This hatch closes the equipment bay on top of a small UAV's fuselage. Datum: y aft from the nose, z up from the underside of the fin's skid, x from the centreline.

- Flush with the skin: crest at z 252 at y 580, 245 at y 690, 235 at y 790; half width 79 at y 580 and 58 at y 790, near z 174.
- Seat in the fuselage, (y, z): (505, 228), (518, 204), (618, 200), up to (618, 223), then (796, 211).
- The hatch ahead leaves a notch 72.8 mm wide, from y 489.6, with its floor at z 228. There a latch plate, 36 wide and 2 thick, presses down at z 253.5 as far back as y 500.
- The rear seat holds two magnets, 8 × 3 mm, at x ±20, y 782.
- A cross frame at y 700 to 703 ends at z 217; cooling air must not pass over it.
- Suction at 25 m/s: about 16 N.
- Opened by hand for service.
- 600 a year.

The hatch must be light, follow a curved skin and hold at both ends without tools. I mould it in 150 g/l bead foam with a 5 mm skin, hollow from below so that the core draws straight out.

A tongue 72 mm wide runs forward into the notch. It stays solid, and a shallow recess in its top lets the latch plate lie flush and press it down. The last 28 mm are solid too, to take two magnet seats 8.1 mm across and 3 deep.

A 5 mm rib is left standing over the cross frame. It ends about 0.4 mm above the plywood and so closes the air's short cut. The rear end keeps 0.4 mm of gap to the fuselage, because moulded foam varies. A 7 mm dimple marks the top near the rear end.

The model, in FreeCAD:

```python
"""Rear hatch."""

import math

import FreeCAD as App
import Part
from FreeCAD import Vector

PLY = 3
PLAY = 0.2
HATCH_WALL = 5  # foam
POD_ROWS = [  # y, half width, top, bottom, widest line, fullness above, below
    (0, 0, 160, 160, 160, 2.1, 2.3),
    (12, 23, 186, 134, 160, 2.1, 2.3),
    (45, 45, 209, 107, 160, 2.1, 2.3),
    (100, 68, 230, 81, 160, 2.1, 2.35),
    (180, 86, 249, 62, 162, 2.1, 2.35),
    (280, 95, 257, 55, 165, 2.1, 2.35),
    (380, 94, 258, 58, 168, 2.1, 2.35),
    (480, 88, 256, 63, 170, 2.1, 2.35),
    (580, 79, 252, 72, 172, 2.1, 2.35),
    (690, 68, 245, 85, 174, 2.1, 2.35),
    (790, 58, 235, 102, 176, 2.1, 2.35),
    (880, 50, 223, 121, 177, 2.2, 2.3),
    (970, 40, 210, 143, 177, 2.5, 2.15),
    (1040, 32, 201, 157, 177, 2.9, 2.1),
]
POD_END = 1034
THRUST_Z = 177
SEAM = 0.4  # gap at the ends of hatches
SEAT_Z, SEAM_Y = 228, 505
SKIRT = [(518, 204), (618, 200)]  # lower edge of the rear hatch over the wing
REAR_SEAT = [(618, 223), (796, 211)]
SEAM_TAB = (36, 490)  # half width, front y
REAR_HOLLOW = (514, 768)
LEDGE_Y = 782
MAGNET_X = 20
MAGNET_D, MAGNET_H = 8, 3
LATCH_Y, LATCH_Z, LATCH_SIZE = 481, 253.5, (36, 32, 2)
LATCH_AHEAD = 13
DIMPLE_Y, DIMPLE_D = 790, 7
FRAME_Y = (501, 700)


def between(rows, at, warp=lambda v: v):
    """The row at this station, on smooth curves through the rows."""
    keys, u = [warp(r[0]) for r in rows], warp(at)
    k = max(0, min(sum(key <= u for key in keys) - 1, len(rows) - 2))
    step = keys[k + 1] - keys[k]
    t = (u - keys[k]) / step

    def slope(i, c):
        sides = [((rows[j + 1][c] - rows[j][c]) / (keys[j + 1] - keys[j]), keys[j + 1] - keys[j]) for j in (i - 1, i) if 0 <= j < len(rows) - 1]
        (p, a), (q, b) = sides[0], sides[-1]
        return (p * b + q * a) / (a + b)

    return [(1 + 2 * t) * (1 - t) ** 2 * rows[k][c] + t * t * (3 - 2 * t) * rows[k + 1][c]
            + step * t * (1 - t) * ((1 - t) * slope(k, c) - t * slope(k + 1, c)) for c in range(1, len(rows[0]))]


def steps(a, b, count):
    return [a + (b - a) * k / count for k in range(count + 1)]


def block(xs, ys, zs):
    (x0, x1), (y0, y1), (z0, z1) = xs, ys, zs
    return Part.makeBox(x1 - x0, y1 - y0, z1 - z0, Vector(x0, y0, z0))


def prism(points, x0, x1):
    """A side outline (y, z) drawn along x."""
    outline = Part.makePolygon([Vector(x0, y, z) for y, z in points + points[:1]])
    return Part.Face(outline).extrude(Vector(x1 - x0, 0, 0))


def rod(d, at, long):
    return Part.makeCylinder(d / 2, long, Vector(*at))


def curve(points):
    spline = Part.BSplineCurve()
    spline.interpolate(Points=points, PeriodicFlag=True, Parameters=[float(k) for k in range(len(points) + 1)])
    return spline.toShape()


def oval(turn, power):
    """A point of the unit oval; power 2 is a circle, 4 nearly square."""
    c, s = math.cos(turn), math.sin(turn)
    r = (abs(c) ** power + abs(s) ** power) ** (-1 / power)
    return r * c, r * s


def pod_row(y):
    return between(POD_ROWS, y, math.sqrt)


def pod_point(y, turn, inset=0):
    """A point of the skin, or so far inside it."""
    def skin(y, turn):
        half, top, bottom, mid, above, below = pod_row(y)
        upper = math.sin(turn) > 0
        c, s = oval(turn, above if upper else below)
        return Vector(half * c, y, mid + s * (top - mid if upper else mid - bottom))

    here = skin(y, turn)
    if not inset:
        return here
    around = skin(y, turn + 0.01) - skin(y, turn - 0.01)
    out = Vector(around.z, 0, -around.x)
    out.normalize()
    return here - out * (inset * math.hypot(1, (skin(y + 0.5, turn) - here).dot(out) / 0.5))


def pod_ring(y, inset=0):
    return [pod_point(y, -math.pi / 2 + (k + 0.5) * math.pi / 14, inset) for k in range(28)]


def pod_loft(stations, inset=0):
    rings = [pod_ring(y, inset) for y in stations]
    return Part.makeLoft([Part.Wire([curve(r[20:] + r[:20])]) for r in rings], True, False, False, 8)


def pod():
    return pod_loft([0.1, 1.5, 5, 12, 24, 42, 66, 96, *steps(134, POD_END, 18)])


def room(wall):
    return pod_loft([14, 20, 30, 46, 68, 96, *steps(134, POD_END + 2, 18)], wall)


def on_line(line, y):
    (y0, z0), (y1, z1) = line
    return z0 + (y - y0) * (z1 - z0) / (y1 - y0)


def slope_place(line, y):
    """A place on a sloping seat, with its y along the slope."""
    (y0, z0), (y1, z1) = line
    return App.Placement(Vector(0, y, on_line(line, y)), App.Rotation(Vector(1, 0, 0), math.degrees(math.atan2(z1 - z0, y1 - y0))))


LEDGE_PLACE = slope_place(REAR_SEAT, LEDGE_Y)
SKY, WIDE = 275, 115  # above and beside the fuselage


def rear_opening(gap=0):
    (a, _), (b, _), (c, _), (tab, tab_y) = *SKIRT, REAR_SEAT[1], SEAM_TAB
    a, b, c, lean = a + gap, b - gap, c - gap, 8
    body = prism([(SEAM_Y, SKY), (SEAM_Y, SEAT_Z), (a, on_line(SKIRT, a)), (b, on_line(SKIRT, b)), (b, on_line(REAR_SEAT, b)), (c, on_line(REAR_SEAT, c)), (c + lean, SKY)], -WIDE, WIDE)
    return body.fuse(block((-tab, tab), (tab_y, SEAM_Y + 1), (SEAT_Z, SKY))).removeSplitter()


def latch_recess():
    wide, long, _ = LATCH_SIZE
    front = LATCH_Y - LATCH_AHEAD
    return block((-wide / 2 - PLAY, wide / 2 + PLAY), (front - PLAY, front + long + PLAY), (LATCH_Z, SKY))


def rear_hatch_cuts():
    y0, y1 = REAR_HOLLOW
    hollow = room(HATCH_WALL).common(prism([(SEAM_Y - 2, THRUST_Z), (y1, THRUST_Z), (y1, SKY), (y0, SKY), (y0, SEAT_Z), (SEAM_Y - 2, SEAT_Z)], -WIDE, WIDE))
    rib = block((-WIDE, WIDE), (FRAME_Y[1] - 1, FRAME_Y[1] + PLY + 1), (0, SKY))  # it closes the gap over the rear frame
    dimple = rod(DIMPLE_D, (0, DIMPLE_Y, pod_row(DIMPLE_Y)[1] - 2), 10)
    magnet_seats = [rod(MAGNET_D + 0.1, (x, 0, -1), MAGNET_H + 1).transformed(LEDGE_PLACE.toMatrix()) for x in (-MAGNET_X, MAGNET_X)]
    return [*hollow.cut(rib).Solids, *magnet_seats], [latch_recess(), dimple]


def hatch(opening, below, above):
    return pod().common(opening).cut([*below, *above])


result = hatch(rear_opening(SEAM), *rear_hatch_cuts())
Part.show(result)
```
